- Job: clamp the inner ring of a thin bearing and carry the fork that turns on it, at a robot's hips and waist.
- Datum: top face of the bearing, on its axis.
- Inner ring: 25.4 mm bore, 28.7 mm outside. The outer ring starts at 28.8 mm and stands still.
- The hub inside the ring ends at least 0.12 mm below the datum and must stay clear.
- A fixed cap, 1.9 mm thick, lies on the outer ring. The fork's flat floor sweeps over it.
- Four M2 screws on a 16 mm circle pull fork, washer and hub together; the horn's centre screw lies below.
- An estimated 30 N m of tilt passes through in a side fall.
- Nine needed a year.

The screws pull at 8 mm radius, but the ring supports the washer only beyond 12.7 mm. The washer bridges that step and presses on a narrow rim, so it is cut from hard 7075 sheet.

At 2.66 mm thick it holds the turning fork 0.76 mm above the fixed cap. Its 28 mm diameter covers 1.3 mm of the inner ring all round and stops short of the outer ring.

Both faces are plain, so a laser cuts the blank and the four 2.2 mm holes are drilled in a jig. An 8 mm eye gives a way to the horn's centre screw.

CAD program (FreeCAD, mm):

```python
"""Hub washer. Carries the fork; it bears on the inner ring alone, clear of the hub, and clamps it against the hub's flange"""

import math
import FreeCAD as App
import Part
from FreeCAD import Vector

M2_FREE = 2.2
HORN_PCD = 16.0
HORN_TAPS = [(HORN_PCD / 2 * math.cos(a), HORN_PCD / 2 * math.sin(a)) for a in map(math.radians, range(0, 360, 45))]
HORN_HOLES = HORN_TAPS[1::2]
HUB_D = 28.0
HUB_WASHER = 2.66


def horn_pattern(eye, depth):
    """Four screw holes round an eye, which is a way to the horn's centre screw."""
    holes = [Part.makeCylinder(eye / 2, depth)]
    for x, y in HORN_HOLES:
        holes.append(Part.makeCylinder(M2_FREE / 2, depth, Vector(x, y, 0)))
    return holes


washer = Part.makeCylinder(HUB_D / 2, HUB_WASHER)
result = washer.cut(horn_pattern(eye=8, depth=HUB_WASHER))
Part.show(result)
```
